Inside a pool robot a cloth filter bag has to stand upright on its lid, on each side of a motor box, and this part holds up one side of it. The lid offers two flat seats with pilot holes for 3.5 mm screws and 11 mm washers, 244 mm apart; from the line between them there is room for 12 mm towards the motor box, 12 mm away from it, 300 mm along it and 160 mm up. The part stays in chlorinated or salt water, must not snag the cloth, and takes about 7.5 N sideways at its top when the lid is tipped to empty wet debris; the yearly need is 16,000.

Cloth needs only an edge to hang over, so a wire hoop is enough and leaves the filter area free. I bend it from 3 mm stainless 316 wire.

The hoop is 283 mm wide over the wire and rises 133.5 mm above its seats. Its upper corners are bent to a 12 mm radius, so the cloth meets no sharp point. At the bottom each leg turns inward and ends in an open eye of 4 mm for the screw; the washer covers the opening. Both ends are bent from the same wire, with no weld to corrode. The two cut ends stand up to 2.1 mm past the washers' rims, where square edges would snag the cloth or a finger, so I round their edges to 0.5 mm.

The sideways load is the hard case. Each leg takes half of 7.5 N over 130 mm, about 490 N mm, or 184 MPa in 3 mm wire. A 2 mm wire would see more than three times that.

The model, in build123d:

```python
"""Bag frame. Z is up and the lid's seats lie at Z = 38; the screws stand at X = -3.5, Y = -122 and 122, and the motor box lies toward -X."""

from build123d import *

WIRE_D = 3
FRAME_Y = 140
FRAME_FOOT = 39.5
FRAME_TOP = 170
FRAME_R = 12
HEEL_R, EYE_R, EYE_Y, EYE_TAIL = 5, 3.5, 122, 6
END_R = 0.5

with BuildPart() as frame:
    with BuildLine() as path:  # a hoop, whose feet are bent inward and end in open eyes
        Line((0, FRAME_R - FRAME_Y, FRAME_TOP), (0, FRAME_Y - FRAME_R, FRAME_TOP))
        for s in (-1, 1):
            heel, eye = (0, s * (FRAME_Y - HEEL_R), FRAME_FOOT), (-2 * EYE_R, s * EYE_Y, FRAME_FOOT)
            shoulder = TangentArc((0, s * (FRAME_Y - FRAME_R), FRAME_TOP), (0, s * FRAME_Y, FRAME_TOP - FRAME_R), tangent=(0, s, 0))
            leg = Line(shoulder @ 1, (0, s * FRAME_Y, FRAME_FOOT + HEEL_R))
            TangentArc(leg @ 1, heel, tangent=(0, 0, -1))
            foot = Line(heel, (0, s * EYE_Y, FRAME_FOOT))
            ThreePointArc(foot @ 1, (-EYE_R, s * (EYE_Y - EYE_R), FRAME_FOOT), eye)
            Line(eye, (-2 * EYE_R, s * (EYE_Y + EYE_TAIL), FRAME_FOOT))
    wire = path.wire()
    with BuildSketch(Plane(wire @ 0, z_dir=wire % 0)):
        Circle(WIRE_D / 2)
    sweep(path=wire)
    fillet([edge for face in frame.faces().filter_by(GeomType.PLANE) for edge in face.edges()], END_R)  # the cut ends reach past the washers and must not snag the cloth

result = frame.part
```
